- Fixes the angle of a motor's stator stack in its housing, and backs up the shrink fit between them: 280 N·m peak if that ever slips.
- Stack: 238 long, made of 0.5 mm sheets, outside diameter 175, yoke 9 thick. A notch will be punched to suit, behind a tooth 17 wide; at most 5 deep, to spare the iron.
- Housing: bore 175, slid over the stack with the key already in.
- Four pins of 6 come in radially through the housing and end at radius 84.5. They stand 7, 17, 27 and 37 from the front of the stack.
- Sits in impregnating resin, up to 150 °C.
- Quantity: 1,500 a year.

If the shrink fit let go, the pins would see 280 / 0.0875 = 3,200 N. A flat bar spreads that over the sheets, which are too thin to hold a pin by themselves.

The bar is 10 by 3. The width leaves 2 on each side of a 6 mm hole. The height gives the pins about 2.2 of full contact past their chamfers, so 3,200 / (4 x 6 x 2.2) = 61 MPa, easy for C45. It also keeps the notch well under 5 deep.

Bright flat bar comes in this kind of section, so it only needs sawing, drilling and reaming. It is 237 long, 1 short of the stack, and so never stands out of it. The edges are rounded 0.5. The holes are reamed to 5.98, a press fit for the pins. The pins are as tight in the housing, and would not go in if the two sets of holes were finished apart. So the bar is only drilled undersize beforehand, and reamed together with the housing once that has shrunk onto the stack.

CAD program (build123d, mm):

```python
"""Stator key."""

import math
from build123d import *

HALF = 98  # half the housing's width: only a default below, not used for the key
PIN_HOLE = 5.98
PIN_PLACES = range(49, 80, 10)
STACK_FROM, STACK_L = 42, 238
BAR_W = 10
BAR_T = 3
BAR_L = STACK_L - 1
BAR_R = 0.5


def polar(radius, angle):
    return radius * math.cos(math.radians(angle)), radius * math.sin(math.radians(angle))


def side(angle, distance=HALF):
    """The plane of a side that looks toward that angle: x runs across it, y along the motor."""
    return Plane((*polar(distance, angle), 0), x_dir=(*polar(1, angle + 90), 0), z_dir=(*polar(1, angle), 0))


with BuildPart() as key:
    with BuildSketch():
        RectangleRounded(BAR_T, BAR_W, BAR_R)
    extrude(amount=BAR_L)
    with Locations(side(0, BAR_T / 2)), Locations(*[(0, z - STACK_FROM) for z in PIN_PLACES]):
        Hole(PIN_HOLE / 2)

result = key.part
```
